We need a cover for the belt on the right side of a welding robot's forearm. It keeps out dust and spatter to IP54 and takes knocks from workpieces.

x runs forward, z up, y to the left; the wrist axis is at x = 685, z = 0. The forearm's rim is 8 wide and lies at y = -92, with 0.8 left for a gasket. Its outline wraps these circles (x, z, radius; minus means hollow): (251, 23, 10), (432, -47, -60), (583, -110, -78), (685, 0, 61), (635, 180, -120), (445, 39, 60), (308, 69, 30), (251, 68, 10).

M4 threads in the rim: (738, -10), (653, 53), (432, 92), (249, 69), (249, 21), (412, 20), (630, -34).

Pulleys up to 32 across at (403, 66) and (685, 0), and the belt between them, reach y = -105. Build 400 a year.

A curved, knock-proof shell about half a metre long, 400 times a year, suits a sand casting in A356. It is cast crown up, and only the joint face, holes and screw seats are milled.

The joint face lies at y = -92.8, which leaves the gasket its gap. The inside goes to y = -107, 2 mm clear of the pulleys, and the crown is 4 mm thick, so the cover ends at y = -111. At the joint the wall is about 7 mm wide, to bear on the gasket.

The screws sit in conical wells, with 5.2 mm of metal under each head, so M4 × 14 is long enough and the heads lie below the crown. Inside, the metal follows each well as a post. The crown's edge is rounded, so that work slides off it. Other edges are still sharp as drawn and can catch: at y = -99.5 the lip stands out 2.5 mm with a square edge, and the seven wells cut through the side. Round these edges by 1 mm on the pattern before it is made. The well at (630, -34) breaks through only from nearly 4 mm above the lip, and leaves a sliver below that, 1.4 mm thick at the lip and thinning to nothing. That is too thin to cast or to round, so first open this well to the side down to the lip, like the other six.

The part in CadQuery (millimetres):

```python
"""Right cover."""

import math
import cadquery as cq

FOREARM = 685
DRAFT = 1.3  # on walls that a pattern forms
CLEAR = {3: 3.4, 4: 4.5, 5: 5.5, 6: 6.6, 8: 9, 10: 11, 12: 13.5, 16: 18}
GASKET_GAP = 0.8


def lean(height):
    return abs(height) * math.tan(math.radians(DRAFT))


def contour(circles, h, inset=0):
    """The wire of lines and arcs that wraps the circles, moved inward by inset."""
    ways = [
        math.atan2(b[1] - a[1], b[0] - a[0]) - math.asin((b[2] - a[2]) / math.dist(a[:2], b[:2]))
        for a, b in zip(circles, circles[1:] + circles[:1])
    ]
    arcs = []
    for (u, v, r), come, go in zip(circles, ways[-1:] + ways, ways):
        radius = max(r - inset, 1) if r > 0 else r - inset
        slide = (radius - r + inset) / (1 + math.cos(go - come))
        u, v = u - (math.sin(come) + math.sin(go)) * slide, v + (math.cos(come) + math.cos(go)) * slide
        sweep = (go - come) % math.tau if r > 0 else -((come - go) % math.tau)
        arcs.append([(u + radius * math.sin(a), v - radius * math.cos(a)) for a in (come, come + sweep / 2, go)])

    outline = cq.Workplane("XZ").workplane(offset=h).moveTo(*arcs[0][0])
    for (start, middle, end), following in zip(arcs, arcs[1:] + [None]):
        outline = outline.threePointArc(middle, end)
        if following:
            outline = outline.lineTo(*following[0])
    return outline.close().val()


def loft(circles, sections, ruled=False):
    """The outline lofted through sections (h, inset)."""
    return cq.Workplane(obj=cq.Solid.makeLoft([contour(circles, h, inset) for h, inset in sections], ruled))


def cones(points, r0, r1, h0, h1):
    """A cone at each point, from radius r0 at h0 to r1 at h1."""
    cone = cq.Solid.makeCone(r0, r1, h1 - h0)
    return cq.Workplane("XZ").workplane(offset=h0).pushPoints(points).eachpoint(lambda loc: cone.moved(loc), True)


COVER_FACE = 92
COVER_TOP = 111
PRONG = [(251, 23, 10), (432, -47, -60), (583, -110, -78), (FOREARM, 0, 61), (635, 180, -120), (445, 39, 60), (308, 69, 30), (251, 68, 10)]
COVER_SCREWS = [(738, -10), (653, 53), (432, 92), (249, 69), (249, 21), (412, 20), (630, -34)]
COVER_SEAT = COVER_FACE + 6  # where the cover's screws bear

# casting
lip, edge = COVER_FACE + 7.5, 9
turns = [math.radians(a) for a in (0, 22, 45, 66, 82)]
crown = [(lip - 1, 2.6)] + [(COVER_TOP - edge * (math.sin(turns[-1]) - math.sin(a)), 3 + edge * (1 - math.cos(a))) for a in turns]
room = loft(PRONG, [(COVER_FACE - 3, 7), (COVER_TOP - 7, 7.6), (COVER_TOP - 4, 10.5)], ruled=True).cut(
    cones(COVER_SCREWS, 7, 12, COVER_FACE - 4, COVER_TOP)
)
cover = (
    loft(PRONG, [(COVER_FACE - 2, 0), (lip, lean(lip - COVER_FACE + 2))], ruled=True)
    .union(loft(PRONG, crown))
    .cut(cones(COVER_SCREWS, 5.5, 9, lip - 0.5, COVER_TOP + 1))
    .cut(room)
)

# joint face
cover = cover.cut(
    cq.Workplane("XZ")
    .workplane(offset=COVER_FACE - 3)
    .center(495, 20)
    .rect(540, 200)
    .extrude(3 + GASKET_GAP)
)

# screw holes and screw seats
cover = (
    cover.copyWorkplane(cq.Workplane("XZ", origin=(0, -(COVER_SEAT + 1), 0)))
    .pushPoints(COVER_SCREWS)
    .cboreHole(CLEAR[4], 9, 1)
)

result = cover
```
